- One of a facing pair that grips pipe below the flat jaws of a bench vise.
- Datum: the iron jaw's upright face, at the pipe's centre height. The face is as cast, and falls back 1° to each side of its middle.
- The face has a socket 20.5 mm square and 19 mm deep, with 3 mm corner radii. A 6 mm pin crosses it level, 8.5 mm behind the face.
- With the vise shut, the two iron faces are 58 mm apart. To keep the throat free, nothing may reach more than 21 mm from its own face.
- Free height: 20 mm above the centre, 25 mm below. On the front jaw, the iron curves forward out of the face from 12 mm below the centre and from 14.5 mm above it.
- Pipe or bar from 28 to 48 mm, gripped with up to 13 kN without turning.
- Oil and filings. Quantity: 8,000 a year.

Teeth that bite steel pipe need hardened steel, and cutting them one by one costs too much. The jaw is investment cast in 42CrMo4 with its teeth in place, then drilled, hardened and blackened.

Four pairs of steps, each 2.2 mm deep and 3.4 mm high, form a V of about 114 degrees. The tips end 20.5 mm from the face. With the vise shut, the two jaws leave room for a 27 mm round, just under the smallest pipe.

The block is 36 mm wide and 32 mm high. An 18 mm gap splits the V into two 9 mm arms on a 6 mm web; this keeps the sections even for casting and grips the pipe at two places along its length.

A 19 mm square tang reaches 17 mm into the socket. It keeps the jaw from turning and stops short of the socket's floor, so the lands beside it have to take the thrust. The cross hole is 8 mm for a 6 mm pin, which therefore only keeps the jaw in.

The jaw seats on two upright lands, one behind each arm, that slope back 1° with the iron. A flat back would not seat: the slope would leave 0.2 to 0.3 mm of air behind the arms, and when the tang lies on the socket's lower wall, the 0.8 mm radius at its root would ride on the socket's sharp edge. So the back around the tang stands 1 mm off the iron, 23 mm wide between the lands. The two lands, each 6.5 by 22 mm, take 13 kN at about 45 MPa.

CAD program (CadQuery, mm):

```python
"""Pipe jaw."""

import cadquery as cq

THROAT = 29
PIPE_PIN_X = 37.5
PIPE_H = 32
PIPE_W = 36
PIPE_TIP = 20.5
PIPE_STEP = 2.2
PIPE_RISE = 3.4
PIPE_GAP = 18
PIPE_WEB = 6
PIPE_BACK = 1  # the back stands this far off the iron, clear of the socket's edge
LAND_GAP = 23
LAND_H = 22
LAND_SLOPE = 0.01746  # 1 degree, as the iron falls back
TANG = 19
TANG_L = 17
PIPE_HOLE = 8


def pipe_jaw_casting():
    """The middle of the iron's face lies on x = 0, and the teeth point along +x."""
    steps = [
        (PIPE_TIP - (k + 1 - tip) * PIPE_STEP, (3.5 - k) * PIPE_RISE - (1 - tip) * 0.6, (1 - tip) * 0.6)
        for k in range(4)
        for tip in (1, 0)
    ]
    upper = [(PIPE_BACK, PIPE_H / 2, 4), (PIPE_TIP, PIPE_H / 2, 1.5), *steps]
    corners = upper + [(x, -z, r) for x, z, r in reversed(upper)]

    jaw = (
        cq.Workplane("XZ", origin=(0, PIPE_W / 2, 0))
        .polyline([(x, z) for x, z, r in corners])
        .close()
        .extrude(PIPE_W)
    )
    for x, z, r in corners:
        if r:
            jaw = jaw.edges(cq.selectors.NearestToPointSelector((x, 0, z))).fillet(r)

    # The lands behind the arms, which seat on the sloping iron
    for side in (-1, 1):
        land = [
            (PIPE_BACK, side * LAND_GAP / 2),
            (PIPE_BACK, side * PIPE_W / 2),
            (-LAND_SLOPE * PIPE_W / 2, side * PIPE_W / 2),
            (-LAND_SLOPE * LAND_GAP / 2, side * LAND_GAP / 2),
        ]
        jaw = jaw.union(cq.Workplane("XY", origin=(0, 0, -LAND_H / 2)).polyline(land).close().extrude(LAND_H))

    gap = (
        cq.Workplane("XY", origin=(PIPE_BACK + PIPE_WEB, 0, 0))
        .box(2 * PIPE_TIP - PIPE_WEB, PIPE_GAP, 2 * PIPE_H, centered=(False, True, True))
        .edges("|Z")
        .fillet(3)
    )
    tang = cq.Workplane("YZ", origin=(PIPE_BACK, 0, 0)).rect(TANG, TANG).extrude(-PIPE_BACK - TANG_L).edges("|X").fillet(3)

    reach = TANG / 2 + 0.5
    return (
        jaw.cut(gap)
        .union(tang)
        .edges(cq.selectors.BoxSelector((PIPE_BACK - 0.5, -reach, -reach), (PIPE_BACK + 0.5, reach, reach), boundingbox=True))
        .fillet(0.8)
    )


pin_hole = cq.Workplane("XZ", origin=(THROAT - PIPE_PIN_X, 0, 0)).cylinder(PIPE_W, PIPE_HOLE / 2)

result = pipe_jaw_casting().cut(pin_hole)
```
